The colony picker's table has a top of 3 mm steel, 1,900 x 600 mm, with 25 mm corner radii. I need the upright edge that hangs below it. Two like pieces close the edge: each comes from one end, and they meet at the middle of the long sides.

Measure from the table's centre and from the floor. The top's underside is at 847 mm. Both pedestals reach up to it, with their outer faces 942 mm from the centre lengthwise and 292 mm crosswise. Two rails under the top have their outer faces 220 mm from the long centre line, so the last 80 mm overhangs between the pedestals. Stay above 700 mm, because a cupboard door and a computer are below that.

Two instrument feet stand 15 mm outside the rails, one with up to 1,600 N. People lean on the edge and wipe it. We need 120 a year.

This piece has to close half of the top's edge and stiffen its 80 mm overhang. I make it from one strip of 2 mm steel DC01, laser-cut, bent into a U and welded under the top, then powder-coated with it.

The strip is 32 mm high. Upright, it has 2 x 32³ / 12 = 5,460 mm⁴ against bending, while the overhanging top has 80 x 3³ / 12 = 180 mm⁴. So along the edge a thin strip is stiffer than a 9 mm top would be. Outward from the rails, though, the 3 mm top bends alone, and a 9 mm one would be 3³ = 27 times as stiff. There the strip only spreads a load over more of the top's length. Whether it is enough beside the feet is to be tested.

The corners are rolled to 25 mm outside, like those of the top, so no step is left to catch a sleeve or a cloth. The inner faces lie 948 and 298 mm from the centre. That leaves 6 mm to the pedestals, and the finished top with its rim can be lowered over them. The arms end square at the middle, where the second piece meets them. If they only touch, the strip stiffens nothing across the joint, and the top's 180 mm⁴ is left alone there, against the strip's 5,460 mm⁴. So I have the ends butt-welded through their full 2 mm, and ground flush outside and below before coating. Sheet this thin needs no bevel for that, so the ends are cut square.

CAD program (FreeCAD, mm):

```python
"""Table rim."""

import FreeCAD as App
import Part
from FreeCAD import Vector

SKIN = 2
PLATE = 3
TABLE_X, TABLE_Y, TABLE_H, TABLE_R, RIM_Z = 950, 300, 850, 25, 815
UNDER = TABLE_H - PLATE


def rounded(x, y, r):
    """A block from x = 0, as high as the rim, with its two upright edges at x rounded."""
    block = Part.makeBox(x, 2 * y, UNDER - RIM_Z, Vector(0, -y, RIM_Z))
    corners = [e for e in block.Edges
               if e.CenterOfMass.x > x - 1 and abs(e.CenterOfMass.y) > y - 1]
    return block.makeFillet(r, corners)


# The square ends at x = 0 are butt-welded to those of the second piece and ground flush.
rim = rounded(TABLE_X, TABLE_Y, TABLE_R).cut(
    rounded(TABLE_X - SKIN, TABLE_Y - SKIN, TABLE_R - SKIN))

result = rim
Part.show(result)
```
